A moving robot arm has a bulkhead at each end, and its two open flanks need covers against dust and fingers. Taking the bulkheads' side edges as the datum plane, they are 140.4 mm high, rounded by 2 mm at their corners, with M3 threads 30 mm above and below the middle, 423.4 mm apart along the arm; a wall stands 4 mm behind the rear threads, and 3.1 mm before the front ones ends the flange of a front cover, which leaves a gap of 1.6 mm to slip under. Inside, clamps dip through the open top and come within 9.4 mm of the datum plane, while outside it thin rods travel at 16.6 mm. Between the bulkheads, slides run only 1.4 mm inside the plane. The cover carries no payload, and 80 are needed a year.

A flat sheet this long would drum and leave the corners open, so the cover is a shallow channel, folded from 5052 and powder coated. The 1.6 mm gap under the front cover sets the sheet at 1.52 mm, and leaves no more than 0.1 mm for paint. Powder lies 0.06 mm thick or more on each face, so that end has to be masked: 8 mm inside, where it lies on the bulkhead, and 1 mm outside. The front cover's flange stays bare inside too.

Outside it is 144 mm high, which puts its flanges 0.3 mm over the bulkheads. They reach 8.5 mm inwards from the datum plane. That stiffens the long edges and still lets the clamps pass with 0.9 mm to spare. A finger's push of 20 N at the middle then bows the cover in by about 0.9 mm, short of the slides at 1.4 mm.

The length is 430.8 mm, or 3.7 mm beyond the screws at each end. The rear end stops just short of the wall, and the front end reaches 0.6 mm under the front cover, so both raw ends are shielded. Four 3.4 mm holes take the M3 screws. The same piece, turned upside down so that its masked end stays in front, fits the other flank.

CAD program (CadQuery, mm):

```python
"""Side cover. x = 0 is its inner face."""

import cadquery as cq

CLEAR = {2: 2.4, 2.5: 2.9, 3: 3.4, 4: 4.5, 5: 5.5, 6: 6.6}
ARM_H = 144
COVER_T = 1.52
COVER_FLANGE = 10
ROOT_Y = 478
ROOT_T = 7.94
COVER_SCREW_Y, COVER_SCREW_Z = (50.6, ROOT_Y - ROOT_T / 2), (-30, 30)


def folded(x, width, height, radius):
    """Block from x toward +x, its two long edges at x rounded."""
    return (
        cq.Workplane("XY", origin=(x, 0, 0))
        .box(width, COVER_L, height, centered=(False, True, True))
        .edges("|Y and <X")
        .fillet(radius)
    )


COVER_SPAN = COVER_SCREW_Y[1] - COVER_SCREW_Y[0]
COVER_L = COVER_SPAN + 7.4

# Sheet bent at an inside radius of one thickness
cover = folded(-COVER_T, COVER_FLANGE, ARM_H, 2 * COVER_T).cut(
    folded(0, COVER_FLANGE - COVER_T, ARM_H - 2 * COVER_T, COVER_T)
)

# Screw holes
cover = (
    cover.copyWorkplane(cq.Workplane("YZ"))
    .rarray(COVER_SPAN, COVER_SCREW_Z[1] - COVER_SCREW_Z[0], 2, 2)
    .circle(CLEAR[3] / 2)
    .cutBlind(-COVER_T)
)

result = cover
```
